A small brushed motor hangs by its front face in a plastic frame. Its free tail would buzz against the frame in a bedroom, so it has to be steadied.

- The motor can is 31 mm across and smooth. The support sits between 24 and 32 mm behind the motor's front face.
- Around it stand curved plastic ribs, not a full ring. Their inner faces lie on a radius of 16.63 mm at the tail side of that zone and 16.70 mm at the front side. On the side that they leave open stands a flat wall of the frame, 16.89 mm from the motor's axis at the tail side and 16.96 mm at the front side.
- The motor, with this part already on it, is lowered tail first between the ribs.
- It runs at 6,300 rpm for about 7 s at a time, indoors, near greased gears.
- 50,000 a year.

The gap between can and ribs is only 1.13 to 1.20 mm, and the part must fill it under pressure all round. A plain ring of nitrile rubber does that and stands the gear grease. It is compression moulded from a weighed charge.

The bore is 30.3 mm, so the ring stretches 2.3% over the 31 mm can and stays put without glue. The outside is 33.6 mm as moulded. That makes the wall 1.65 mm free and about 1.6 mm once stretched, so the ribs squeeze it by 0.4 to 0.5 mm. This is enough to hold the tail while the rubber can still bulge into the spaces between the ribs. The flat wall stands 1.39 to 1.46 mm from the can, so there the squeeze is only about 0.2 mm.

It is 8 mm long, the full support zone. A 0.5 mm chamfer on the outer edge at the tail end leads it between the ribs as the motor goes down.

The part in build123d (millimetres):

```python
"""Motor sleeve. z = 0 is its tail end, 32 mm behind the motor's front face; z rises toward that face."""

import math
from build123d import *

DRAFT = 1
MOTOR_D = 31
SLEEVE_H = 8
SLEEVE_T = 1.3
SLEEVE_BORE = 30.3


def boss(places, d, z0, z1, draft=DRAFT, on=Plane.XY, mode=Mode.ADD):
    """Round bosses, d across at z0, that narrow by the draft toward z1."""
    height = abs(z1 - z0)
    for x, y in places:
        base = Plane(on.from_local_coords((x, y, z0)), x_dir=on.x_dir, z_dir=on.z_dir * (1 if z1 > z0 else -1))
        tip = d / 2 - height * math.tan(math.radians(draft))
        add(Solid.make_cone(d / 2, tip, height, base) if draft else Solid.make_cylinder(d / 2, height, base), mode=mode)


def bore(places, d, z0, z1, draft=0, on=Plane.XY):
    boss(places, d, z0, z1, draft, on, Mode.SUBTRACT)


def rims(part, z):
    return part.edges().filter_by_position(Axis.Z, z - 0.001, z + 0.001).filter_by(lambda e: e.bounding_box().size.Z < 0.001)


with BuildPart() as sleeve:
    with BuildSketch():
        Circle(MOTOR_D / 2 + SLEEVE_T)
    extrude(amount=SLEEVE_H)
    chamfer(rims(sleeve, 0), 0.5)
    bore([(0, 0)], SLEEVE_BORE, 0, SLEEVE_H)

result = sleeve.part
```
